The mains side of a spot welder's transformer.

- Supply 220 V, 50 Hz, up to 242 V. The core's tongue is 50 x 90 mm; keep the flux density below 1.6 T.
- The weld side has four turns and must give 5.5 V.
- Weld current is up to 3,000 A in pulses, with the heating effect of 200 A continuous.
- Sits on an insulating former, 55 x 94 outside with 2.5 corner radii, 74 long. At least 4 mm of the former must stay bare at each end, for creepage.
- An insulating sleeve and the weld winding go over it, which leaves it 12 mm of thickness.
- The finished coil is varnished. 300 a year.

The voltage ratio sets the turns: 220 / 5.5 x 4 = 160. The tongue is stacked from laminations, and about 96% of its section is iron. At 242 V the flux density is 242 / (4.44 x 50 x 160 x 0.0045 x 0.96) = 1.58 T, just inside the limit.

Steady current is 200 x 4 / 160 = 5 A. Heat alone would allow thin wire, but the pulses reach 75 A, and every ohm then takes voltage from the weld. So I fill the room with 1.9 mm enamelled copper. About 32 turns fit in 65 mm, and five layers make the 160 in a build of 11 mm. The wire is some 52 m long and has 0.32 ohm: 8 W of steady heat, and 24 V lost at the peak.

At 65 long it leaves 4.5 mm of former bare at each end. It is wound straight onto the former, so the corners follow it, growing to 13.5 mm radius outside.

The part in CadQuery (millimetres):

```python
"""Primary winding."""

import cadquery as cq

TONGUE = 50
STACK = 90
FORMER_T = 1.5
PRIMARY_T = 11
WINDING_L = 65
FORMER_R = 1
FORMER_PLAY = 1
under = FORMER_T
build = PRIMARY_T
length = WINDING_L
packing = 0
play = 0


def rounded_block(out):
    return (
        cq.Workplane("XY", origin=(0, -packing / 2, 0))
        .box(
            TONGUE + 2 * (FORMER_R + play + out),
            STACK + FORMER_PLAY + packing + 2 * out,
            length,
        )
        .edges("|Z")
        .fillet(FORMER_R + out)
    )


layer = rounded_block(under + build).cut(rounded_block(under))

result = layer
```
